- This is the lower flange of a bent, welded box boom on a rock breaker.
- All positions are from the foot pin's axis, as outward and up in mm.
- The side webs' lower edges run from (73, 0), tangent to a boss of 146 mm, through (73, 300) and (290, 1735) to the end plate's foot at (1902, 2322). The webs can follow any corner radius.
- The webs' outer faces are 200 mm apart.
- From 1,710 mm outward, two fork plates lie against the box, 230 mm apart.
- The lift cylinder's lugs are welded under the bend. They bring 141 kN, and 196 at peak.
- A side load twists the box with 34 kN m. Near the fork it encloses 190 × 166 mm.
- Keep 180 mm clear of the dipper's pivot at (2100, 2415).
- 60 a year, for outdoor use.

The flange should run from boss to end plate without a joint, because the bend is where the lift lugs load it. One laser-cut strip of S355, about 3.45 m long, does this. It gets a slight kink of 9° on the brake and is rolled at the knee, to 160 mm radius on the web side. The gentle radius suits 12 mm plate.

The strip is 230 mm wide all along. It then fits between the fork plates and stands 15 mm past each web, which makes room for the fillet weld.

The twist puts 34 kN m / (2 × 190 × 166 mm²) = 540 N/mm round the box, or 45 MPa in 12 mm. The strip ends 1,905 mm out, just past the end plate's foot, so that this plate can be welded to it. The 3 mm that stand out there are too narrow for a fillet, so the end plate needs a bevel on its lower edge for a groove weld.

The part in CadQuery (millimetres):

```python
"""Boom belly. The origin is on the foot pin's axis: outward is -X, up is +Y, and the width lies along Z."""

import math
import cadquery as cq

FORK_Y = 115
BOOM_HALF = FORK_Y
BOOM_FLANGE_T = 12
FOOT_BOSS_D = 146
BELLY_KINK, BELLY_KNEE, BELLY_KNEE_R, BELLY_RISE = 300, (-290, 1735), 160, 20
BELLY_END_X = -1905  # the whole box runs on between the fork's plates, as near to the dipper as it allows


def polar(r, angle, centre=(0, 0)):
    return centre[0] + r * math.cos(math.radians(angle)), centre[1] + r * math.sin(math.radians(angle))


def heading(a, b):
    return math.degrees(math.atan2(b[1] - a[1], b[0] - a[0]))


def turn_at(a, b, c):
    """Degrees that a path turns to the left at b."""
    return (heading(b, c) - heading(a, b) + 180) % 360 - 180


def beside(path, t):
    """An open path, moved t to its left."""
    moved = [polar(t, heading(*path[:2]) + 90, path[0])]
    for a, b, c in zip(path, path[1:], path[2:]):
        turn = turn_at(a, b, c)
        moved.append(polar(t / math.cos(math.radians(turn / 2)), heading(a, b) + 90 + turn / 2, b))
    return moved + [polar(t, heading(*path[-2:]) + 90, path[-1])]


def belly_at(x):
    return BELLY_KNEE[1] + (BELLY_KNEE[0] - x) * math.tan(math.radians(BELLY_RISE))


def boom_belly(end_x, start=0):
    """The webs' inner edge, from the foot up to the outer leg."""
    return [(-FOOT_BOSS_D / 2, start), (-FOOT_BOSS_D / 2, BELLY_KINK), BELLY_KNEE, (end_x, belly_at(end_x))]


path = boom_belly(BELLY_END_X)
inside = beside(path, BOOM_FLANGE_T)

plate = cq.Workplane("XY").polyline(path + inside[::-1]).close().extrude(BOOM_HALF, both=True)

# the hollow side of each bend goes first, so that the plate is never cut through
for corner, radius in [
    (inside[1], 50 - BOOM_FLANGE_T),
    (path[1], 50),
    (inside[2], BELLY_KNEE_R - BOOM_FLANGE_T),
    (path[2], BELLY_KNEE_R),
]:
    plate = plate.edges("|Z").edges(cq.selectors.NearestToPointSelector((*corner, 0))).fillet(radius)

result = plate
```
